A robot's elbow has a ring of twelve M4 countersunk screws that customers shouldn't see. Design the trim that covers them.

- It sits on a cylindrical seat 116.5 mm across and 11 mm wide. Next to the seat, the casting is 118 mm across.
- The screws lie 6 mm from the seat's free end. Their recesses are 9.8 mm across.
- A housing turns 4 mm beyond that free end, so the trim must not creep off.
- During assembly it waits on a 120 mm barrel, then slides over the finished screws.
- It must come off again for service without damage or adhesive.
- It is seen from close by, wiped with cleaners, and should stay bright.
- Quantity: 150 a year.

To pass a 120 mm barrel and then grip a 116.5 mm seat, the ring has to open. A closed ring can't, so this one is a strip with a single narrow gap, about 0.5 mm when fitted. It is turned to the side that is seen least.

Stainless 304 stays bright under cleaners without a coating. The strip is laser cut, rolled a little tighter than the seat so that it springs on and stays put, and polished.

It is 0.76 mm thick, which brings its outside to 118 mm, level with the casting. Opening it from the seat to the barrel adds only about 36 MPa of bending, so it springs back each time.

The width is 10.6 mm. That leaves 0.4 mm of play in the seat. Pushed up against the casting, the ring covers the recesses fully.

The model, in build123d:

```python
"""Medium bright ring, drawn as fitted. Free, it is rolled 10 degrees tighter, to about 113.3 inside, so that its ends overlap.

z = 0 is its edge against the casting; the seat's free end is at z = 11.
"""

from dataclasses import dataclass
from build123d import *

SHEET = 3.04
BRIGHT = 0.76
BOARD = 1.6
RING_PLAY = 0.4
RING_WRAP = 359.5


@dataclass(frozen=True)
class Seam:
    """A spigot in a socket, held by a ring of radial countersunk screws under a band."""

    seat: float  # the socket's outside, where the band lies
    bore: float
    inside: float  # of the spigot
    width: float
    count: int
    m: int
    screw: int  # length

    @property
    def row(self):
        """From the socket's end to the screws."""
        return self.m + 2

    @property
    def spigot(self):
        return self.width + 1


MEDIUM_SEAM = Seam(seat=116.5, bore=104, inside=88, width=11, count=12, m=4, screw=12)


@dataclass(frozen=True)
class Reducer:
    """A hollow strain wave unit with its own crossed roller bearing, to the bolt circles and ratings of the SHG series."""

    size: int
    ratio: int
    flange: tuple  # diameter, thickness, bolt circle
    body: tuple  # diameter, depth behind the flange
    output: tuple  # diameter, height before the flange's seat, bolt circle, pilot bore
    shaft: tuple  # diameter, bore
    inlet: tuple  # the input end: diameter, bolt circle, thread
    m: int  # flange and output screws
    output_screws: int
    torque: tuple  # N m: rated, largest average, peak
    grams: tuple  # housing, output, input shaft


@dataclass(frozen=True)
class Motor:
    """A frameless torque motor of a standard diameter, stacked and wound to order for 48 V."""

    d: float
    stack: float
    winding: float  # height of the end windings
    gap_d: float
    bore: float
    slots: int
    torque: float
    rpm: int
    amps: int
    grams: tuple  # stack, windings, rotor


INLET_OUT = 7
RUN_GAP = 1  # between a housing's mouth and the flange that turns before it
STAR_T = 2
SHIM_T = 0.5
DISC_T = 0.61
LINING_T = 0.5
WAVE_H = 1.1
RETAINER_T = 1
RETAINER_LAND = 1
READER = (12, 16, 2)
READER_GAP = 0.6
PIN_REACH = 1.7
PLATE_UP = 12


@dataclass(frozen=True)
class Joint:
    """One size of joint. z is its axis, 0 at the side port, which points along +x; the output looks down, the cap up."""

    name: str
    d: float
    wall: float
    mouth: float  # z of the housing's open end
    top: float  # z of the cap's face
    taper: float  # the cap's radius is this much less than the barrel's
    edge: float  # radius of the cap's edge
    rim: tuple  # z of the housing's slanted rim: opposite the port, half way, at the port
    cap_rim: tuple
    slide: float  # width of the dark ring at the mouth
    seam: Seam
    reducer: Reducer
    motor: Motor
    bearing: tuple  # the rotor's rear bearing: bore, outside, width
    ledge: tuple  # bore and thickness of the ledge that carries the core
    carrier: tuple  # thickness of its flange, diameter of its can
    web: float  # of the output flange
    sink: float  # the reducer stands this deep in the output flange
    tube: tuple  # the cable tube: its journals, its body, its bore
    tube_bearing: tuple  # at its tail: bore, outside, width
    shaft_bore: float
    star_r: float
    clutch: tuple  # outside of the brake star's slip clutch, and newtons of its wave spring
    release: int  # length of the thumb screw in the brake pin
    plate_r: float  # where the rear plate's standoffs stand
    lead: float  # hole for the motor's leads
    posts: tuple  # of board and cap: radius, angle from the port, thread, the two lengths
    board_r: float
    screws: tuple  # lengths at the reducer's flange, at its output, in the cap

    r = property(lambda j: j.d / 2)
    face = property(lambda j: j.mouth - RUN_GAP - j.sink)  # the reducer's output face
    shoulder = property(lambda j: j.mouth - j.slide)  # where the next socket ends
    seat = property(lambda j: j.face + j.reducer.output[1])  # the reducer's flange
    ledge_z = property(lambda j: j.seat + j.carrier[0])
    body_end = property(lambda j: j.seat + j.reducer.body[1])
    inlet_z = property(lambda j: j.body_end + INLET_OUT)
    stack_z = property(lambda j: j.body_end + j.motor.winding + 1.5)
    wall_z = property(lambda j: j.stack_z + j.motor.stack + j.motor.winding + 1.5)  # the carrier's rear wall
    back = property(lambda j: j.wall_z + j.bearing[2])
    star_z = property(lambda j: j.back + SHIM_T + DISC_T + LINING_T)
    wave_z = property(lambda j: j.star_z + STAR_T + LINING_T + DISC_T)
    retainer_z = property(lambda j: j.wave_z + WAVE_H)
    step_z = property(lambda j: j.retainer_z + RETAINER_T + RETAINER_LAND)  # the rotor encoder's ring
    plate_z = property(lambda j: j.back + PLATE_UP)
    plate_top = property(lambda j: j.plate_z + SHEET)
    ring_z = property(lambda j: j.plate_top + READER[2] + READER_GAP)  # the output encoder's ring
    board_z = property(lambda j: j.plate_top + j.posts[3])
    post_top = property(lambda j: j.board_z + BOARD + j.posts[4])
    pin_r = property(lambda j: j.star_r - PIN_REACH)
    lead_r = property(lambda j: j.motor.d / 2 - j.lead / 2 - 0.1)
    notch_x = property(lambda j: j.carrier[1] / 2 - 1)  # the cables pass plate and board beyond this
    post_angles = property(lambda j: (j.posts[1], 180 - j.posts[1], 180 + j.posts[1], -j.posts[1]))


MEDIUM = Joint(
    "Medium", d=120, wall=4, mouth=-66, top=78, taper=3, edge=8, rim=(-5, 37, 64), cap_rim=(14, 46, 67), slide=4, seam=MEDIUM_SEAM,
    reducer=Reducer(25, 100, flange=(110, 9, 102), body=(90, 27.5), output=(76, 21, 57, 40), shaft=(35, 29), inlet=(42, 35.5, 3), m=4, output_screws=16, torque=(87, 140, 204), grams=(1120, 330, 150)),
    motor=Motor(d=85, stack=20, winding=5.5, gap_d=63, bore=52, slots=18, torque=2, rpm=3000, amps=15, grams=(255, 160, 155)),
    bearing=(50, 65, 7), ledge=(95, 9), carrier=(4, 92), web=6, sink=0, tube=(25, 26.9, 22), tube_bearing=(25, 32, 4), shaft_bore=43, star_r=34, clutch=(59, 72), release=20, plate_r=39.5, lead=6,
    posts=(46, 45, 3, 15, 16), board_r=51, screws=(20, 12, 8))


def outline(points, plane=Plane.XZ):
    """A closed sketch through the points; a third number rounds that corner."""
    with BuildSketch(plane) as sketch:
        Polygon(*[p[:2] for p in points], align=None)
        for x, y, radius in (p for p in points if len(p) > 2):
            fillet(sketch.vertices().sort_by_distance((x, y, 0))[0], radius)
    return sketch.sketch


def ring(inside, outside, z0, z1):
    return [(inside / 2, z0), (outside / 2, z0), (outside / 2, z1), (inside / 2, z1)]


j = MEDIUM

with BuildPart() as part:
    revolve(outline(ring(j.seam.seat, j.seam.seat + 2 * BRIGHT, 0, j.seam.width - RING_PLAY)), Axis.Z, RING_WRAP)

result = part.part
```
